The head of a small robot tilts between two arms: a servo turns one, and the other needs a plain pivot, which is this part. It stands on the outer face of the tail's 2 mm side sheet, over a 3.4 mm hole. Counted from that face, the arm lies between 4.5 and 6.5 mm out and has a 5.0 mm hole. Because the arms are bent from sheet, it may end up as much as 1 mm further out.

The arm swings ±30°, must not bind and must not come off. The moving head weighs about 0.3 kg, half of it on this side, so a hard set-down brings some 7.5 N. Indoor use, no lubrication, 60 pieces a year.

If a screw clamped the arm itself, tightening it would stop the tilt. So the screw clamps a sleeve to the tail, and the arm turns on the sleeve.

The journal is 4.95 mm in diameter, 0.05 mm under the arm's hole, and 8 mm long. The arm's outer face lies at 6.5 mm, which leaves 1.5 mm under the flange: enough for the 1 mm that bending may add. The flange, 8 mm across and 1 mm thick, keeps the arm on and gives the screw's head a seat.

A 3.2 mm bore takes an M3 screw closely and leaves 0.87 mm of wall. Stainless steel 303 turns cleanly to a smooth journal and needs no coating that would spoil the fit. The load is light: 7.5 N on 4.95 x 2 mm is 0.8 MPa, so the arm can run on it without a bush. A chamfer at the tail end helps the sleeve into the arm.

CAD program (FreeCAD, mm):

```python
"""Tilt sleeve."""

import FreeCAD as App
import Part
from FreeCAD import Vector

SHEET = 2
M3_CLOSE = 3.2
RUNNING = 0.05  # taken off each journal
SERVO_EAR_T = 2.5
HORN_TOP = 17
TAIL_Y = 24
PILLAR_L = 8
TILT_END_PLAY = 1.5
PIVOT_D, PIVOT_FLANGE_D, PIVOT_FLANGE_T = 5, 8, 1
TILT_SERVO_Y = TAIL_Y - SHEET - PILLAR_L - SERVO_EAR_T
ARM_Y = TILT_SERVO_Y + HORN_TOP
TILT_SLEEVE_L = ARM_Y + SHEET - TAIL_Y + TILT_END_PLAY
LEAD_IN = 0.3

bore, journal, rim, top = M3_CLOSE / 2, (PIVOT_D - RUNNING) / 2, PIVOT_FLANGE_D / 2, TILT_SLEEVE_L + PIVOT_FLANGE_T

lead_in = Part.makeCone(journal - LEAD_IN, journal, LEAD_IN)
sleeve = Part.makeCylinder(journal, TILT_SLEEVE_L - LEAD_IN, Vector(0, 0, LEAD_IN))
flange = Part.makeCylinder(rim, PIVOT_FLANGE_T, Vector(0, 0, TILT_SLEEVE_L))
hole = Part.makeCylinder(bore, top + 2, Vector(0, 0, -1))

result = lead_in.multiFuse([sleeve, flange]).cut(hole).removeSplitter()
Part.show(result)
```
